Dust and wiping water must stay out from under a removable plastic cover on a robot link, whose 2.5 mm wide edge stands on a flat metal floor. With heights from the link's lower seam, the edge's outer line is 115.3 mm wide, starts at 49.35 with corners of 23.65 mm radius, and closes in a half circle centred at 150. Hard stops leave 0.7 mm between edge and floor, the cover's four screws can press only lightly between them, and 200 covers a year are fitted.

Four screws hold a long edge, so the seal has to be soft. A solid rubber would lift the cover between the screws; foam closes with little force. Its cells must be closed, since open ones would soak up the wiping water and let it through.

I start from 1 mm sheet. In a 0.7 mm gap it is squeezed by 30 %, which leaves something in hand for an uneven floor.

The gasket is one closed loop, without a joint that could leak. Its outer line follows the cover's, so nothing shows outside. It is 3 mm wide, 0.5 mm more than the edge that presses on it, and the extra lies inside, where it allows for a loop laid slightly off. A laser cuts it from the sheet, so 200 a year need no cutting die.

The model, in build123d:

```python
"""Shoulder cover gasket."""

from collections import namedtuple
from functools import cache
from build123d import *

SHOULDER_Z = 300
RING_1 = 150
LARGE_RING = 124
OUTPUT_FACE = 6
OUTPUT_T = 11
CONES = 8
POST_H = 6
BOARD_T = 1.6
HOUSING_WALL = 4
BOARD_ROOM = 1
GEAR_PILOT = 1.5
HUB_FLAT = 0.4
LAND_L = 3.9
SPRING_H = 1.6
NUT_THREAD_L = 4
NUT_PILOT = 2
TUBE_WALL = 1.5
TUBE_BEARING_W = 4
HUB_BOSS = 4.5
TRACK_T, TRACK_GAP = 1.6, 1.4  # a magnet ring lies so far from the board, 0.4 over its sensor
Circlip = namedtuple("Circlip", "t groove slot lug back hole wide gap room")  # to DIN 471


class Drive:
    """One size of joint module. z runs toward the output, from the face that seats in the casting."""

    def __init__(self, **sizes):
        self.__dict__.update(sizes)
        self.journal, self.bearing_d, self.bearing_w = self.bearing
        self.housing_d, self.shelf = self.stator_d + 2 * HOUSING_WALL, 2 * self.m  # the pilot, and the casting's shelf round it
        self.board_d, self.sleeve_bore = self.housing_d - 2 * BOARD_ROOM, self.stator_d + 1.4
        self.spigot_top = self.flange_t + GEAR_PILOT
        self.race_top = self.flange_t + self.brim + self.race
        self.spline_top = self.race_top + 1 + self.spline_h
        self.face = self.spline_top + OUTPUT_T
        self.seat = OUTPUT_FACE - self.face  # from the middle of the ring
        self.front = self.spigot_top - 1 - self.bearing_w  # inner face of the housing's front wall
        self.stack_top = self.front - 1 - self.coil
        self.rear = self.stack_top - self.stack - self.coil - 1
        self.rear_bearing = self.rear + SPRING_H - self.bearing_w  # its face toward the wave spring
        self.back = self.rear - self.rear_t
        self.brake_end = self.back - self.brake_h
        self.board_z = self.brake_end - POST_H
        self.motor_track, self.output_track = self.board_z + TRACK_GAP, self.board_z - BOARD_T - TRACK_GAP  # faces of the two magnet rings
        self.tube_bearing_z = self.motor_track + TRACK_T
        self.nut_floor = self.tube_bearing_z + TUBE_BEARING_W
        self.nut_face = self.nut_floor + NUT_THREAD_L + NUT_PILOT
        self.tube_end = self.output_track - TRACK_T - 1.4 - HUB_BOSS
        self.tube_bore = self.tube_d - 2 * TUBE_WALL
        self.nose_d, self.flat = self.journal - 1, self.journal / 2 - HUB_FLAT
        self.cam_floor, self.land = self.spline_top - 2.2 - self.circlip.slot, self.spline_top + 0.3  # the circlip lies on the first, the seal's land begins at the second
        self.nose, self.tail = self.land + LAND_L, self.nut_floor + 0.5  # ends of the input shaft
        self.brim_ring = self.race_d + 2  # bore of the O-ring under the flexspline
        self.bolt_angles = [(k + 0.5) * 360 / self.bolts for k in range(self.bolts)]
        self.tie_angles = self.bolt_angles[1::4 if self.bolts % 3 else 3]  # these screws keep the module together, the others mount it
        self.mount_angles = [a for a in self.bolt_angles if a not in self.tie_angles]
        self.spline_angles = [k * 360 / self.ties for k in range(self.ties)]
        self.cone_angles = [k * 360 / CONES + 180 / self.ties for k in range(CONES)]
        self.link_angles = [(k + 0.5) * 360 / self.links for k in range(self.links)]


D25 = Drive(size=25, gear=87, rated=84, peak=157, od=110, pcd=102, bolts=12, m=4, flange_t=6, brim=3.5, race=21, race_d=88, teeth_d=63.5, spline_d=85, spline_h=10, spline_pcd=77, holes=16, ties=16, links=12,
            out_d=94, link_pcd=56, link_m=4, stator_d=75, stack=15, coil=5, gap_d=54, rotor_bore=40, bearing=(25, 37, 7), code=6805, spring_t=0.8, preload=180, circlip=Circlip(1.2, 23.9, 1.3, 4.4, 3, 2, 4, 4.2, 34.2),
            thread=22, bore=19, tube_d=17, tube_bearing=6703, seal_d=32, o_ring=66, rear_t=8, brake_d=62, brake_h=14, post_r=27, track=(19.5, 34.5), screws=(30, 40, 25, 18),
            torque=1.2, amps=(8, 15), lead_d=1.8, grams=(170, 560, 330, 170, 130, 160, 105, 95, 170, 35))
Bracket = namedtuple("Bracket", "name foot head ring length ring_y rows nose scoop cover strip pockets cover_screws strip_screws rib")
SHOULDER = Bracket("Shoulder", D25, D25, LARGE_RING, SHOULDER_Z - RING_1, 66,
                   ((12, 64, 65, 62.5), (24, 72, 71, 66), (38, 89, 78, 77), (55, 105, 82, 98), (75, 113, 82, 116), (105, 117, 82, 122), (145, 117, 82, 122), (184, 113, 82, 122), (216, 100, 82, 122)),
                   (4, 0.48), (53, 14, 34), (49, 24), (75, 175, 33, 107, 99), (57, 195, 44), ((33, 180), (41, 69)), ((12.5, 170), (12.5, 80)), (10, 18, 155))
RIM_PROUD = 1
RIM_W = 5
COVER_GAP = 0.35
COVER_WALL = 2.5
GASKET_T = 1


def half_width(b):
    return b.ring / 2 + RIM_PROUD


def cover_outline(b, inset=0):
    wide, (low, corner) = half_width(b) - RIM_W - inset, b.cover
    with BuildSketch() as outline:
        with BuildLine():
            Polyline((-wide, b.length), (-wide, low + inset), (wide, low + inset), (wide, b.length))
            ThreePointArc((wide, b.length), (0, b.length + wide), (-wide, b.length))
        make_face()
        fillet([v for v in outline.vertices() if v.Y < b.length - 1], corner - inset)
    return outline.sketch.faces()[0]


@cache
def make_cover_gasket(b):
    with BuildPart() as gasket:
        with BuildSketch():
            add(cover_outline(b, COVER_GAP))
            add(cover_outline(b, COVER_GAP + COVER_WALL + 0.5), mode=Mode.SUBTRACT)
        extrude(amount=GASKET_T)
    return gasket.part


result = make_cover_gasket(SHOULDER)
```
